At each end of a robot elbow's travel, a lug on the moving forearm runs against a polyurethane ring on the other arm. Design what carries that ring.

Datum: the face of the arm's cast aluminium boss, on the ring's axis.
- The boss has a reamed hole, 16 mm in diameter and 24 mm deep.
- The ring is 16 mm bore, 32 mm outside and 14 mm long, and lies against the boss. It must not creep off.
- The lug meets it between 3 and 14 mm from the datum, from either side.
- At the drive's peak the lug pushes with 5.9 kN.
- The hole is blind.
- 300 a year.

The hole is blind, so nothing can draw the pin in from behind and it has to hold itself. Its shank is ground to 16.04 mm and pressed 23 mm into the 16 mm hole.

The push acts about 8.5 mm out from the boss. That bends the shank with 50 N m, or 124 MPa at 16 mm diameter, which heat-treated 42CrMo4 carries easily. The aluminium is the weaker partner. Over 23 mm of depth its highest pressure comes to about 100 MPa; a shorter shank would raise that quickly, since the resistance to tilting grows with the square of the depth.

The ring slides over the same diameter and is caught behind a head 22 mm across and 3 mm thick. The head stays well inside the ring's 32 mm, so the lug meets rubber first. The pin is turned from bar in one holding, with a 1 mm chamfer to lead it into the hole.

The part in CadQuery (millimetres):

```python
"""Elbow pin."""

import cadquery as cq

TIGHT = 0.04
ELBOW_PIN_DEPTH, ELBOW_PIN_HEAD = 23, (22, 3)
STOP_RING = (16, 32, 14)

result = (
    cq.Workplane("XY", origin=(0, 0, -ELBOW_PIN_DEPTH))
    .circle((STOP_RING[0] + TIGHT) / 2)
    .extrude(ELBOW_PIN_DEPTH + STOP_RING[2])
    .faces(">Z")
    .workplane()
    .circle(ELBOW_PIN_HEAD[0] / 2)
    .extrude(ELBOW_PIN_HEAD[1])
    .faces("<Z or >Z")
    .edges()
    .chamfer(1)
)
```
